This part holds the two drive motors of a sewer crawler against the housing of their clutches.

Datum: midway between the motor axes, on the housing's face; x across, z up.

- Motors: 42 mm diameter, axes at x ±21.5. Each has a 25 mm register, 2.5 mm high, and four M4 threads, 8 mm deep, on a 32 mm circle at 45°. The shaft is 22 mm long, flatted over its last 16 mm, and must reach at least 14 mm past the housing's face.
- Housing: its face runs from z −24 to 20. It has M4 threads at (0, 12) and (0, −15), and 3 mm dowels at (±38, −19).
- Clutch coils, 34 mm in diameter, lie 1 mm behind that face and must not slide out. Their lead slots open there too.

The hull's room is 87 mm wide and dry. Each motor weighs 0.69 kg and reacts 5 N m. We need 120 a year.

The plate is 6 mm thick, so each shaft's flat begins exactly at the housing's face and 16 mm of shaft reaches the clutch. It is milled from 6061-T6 plate, which suits 120 a year without a tool.

One side must lie flat on the housing, so the eight motor screws are countersunk from there. At 5 N m each carries 5,000/(4 x 16) = 78 N across. The 25.05 mm holes centre the motors and are smaller than the coils, so the plate keeps the coils in and closes their lead slots.

The two housing screws pass between the motors. Their 7 mm heads clear the upper gap by only 0.1 mm. Dowel holes of 3.05 mm slide over the pins and set both shafts in line with their clutches. At 85.9 mm wide, the plate leaves about 0.5 mm to each hull wall.

The part in CadQuery (millimetres):

```python
"""Motor plate. The housing's face lies at y = 58, not at y = 0, and the motors' faces at y = 52; x and z run from the brief's datum."""

import math
import cadquery as cq

EAST = (1, 0, 0)
BACK = (0, 1, 0)
BOTH = (1, -1)
CLEAR = {1.6: 1.9, 2: 2.4, 2.5: 2.9, 3: 3.4, 4: 4.5, 5: 5.5, 6: 6.6, 8: 9}
COUNTERSINK = 2.24  # head diameter of ISO 10642, in thread diameters


def polar(r, degrees):
    return r * math.cos(math.radians(degrees)), r * math.sin(math.radians(degrees))


def bolt_circle(d, count, first=45):
    return [polar(d / 2, first + 360 * k / count) for k in range(count)]


ROOM_HALF = 43.5
MOTOR_X = 21.5
MOTOR_FACE = 52
CLUTCH_CASE_Y = 58
CASE_LOW, CASE_HIGH, CASE_PLAY = -24, 20, 0.1

DRIVE_MOTOR_BOSS, DRIVE_MOTOR_CIRCLE, DRIVE_MOTOR_SCREW = 25, 32, 4
CASE_HALF = ROOM_HALF - CASE_PLAY / 2
CASE_END_SCREWS, CASE_DOWELS = [(0, 12), (0, -15)], [(s * 38, -19) for s in BOTH]
DRIVE_MOTOR_SCREWS = [(s * MOTOR_X + x, z) for s in BOTH for x, z in bolt_circle(DRIVE_MOTOR_CIRCLE, 4)]
MOTOR_PLATE_T = CLUTCH_CASE_Y - MOTOR_FACE

END_VIEW = cq.Plane(origin=(0, CLUTCH_CASE_Y, 0), xDir=EAST, normal=BACK)  # its second axis is -z

plate = (
    cq.Workplane(END_VIEW)
    .moveTo(0, -(CASE_LOW + CASE_HIGH) / 2)
    .rect(2 * (CASE_HALF - 0.5), CASE_HIGH - CASE_LOW)
    .extrude(-MOTOR_PLATE_T)
    .edges("|Y")
    .fillet(2)
    .pushPoints([(s * MOTOR_X, 0) for s in BOTH])
    .hole(DRIVE_MOTOR_BOSS + 0.05)
    .pushPoints([(x, -z) for x, z in DRIVE_MOTOR_SCREWS])
    .cskHole(CLEAR[DRIVE_MOTOR_SCREW], COUNTERSINK * DRIVE_MOTOR_SCREW, 90)
    .pushPoints([(x, -z) for x, z in CASE_END_SCREWS])
    .hole(CLEAR[4])
    .pushPoints([(x, -z) for x, z in CASE_DOWELS])
    .hole(3.05)
)

result = plate
```
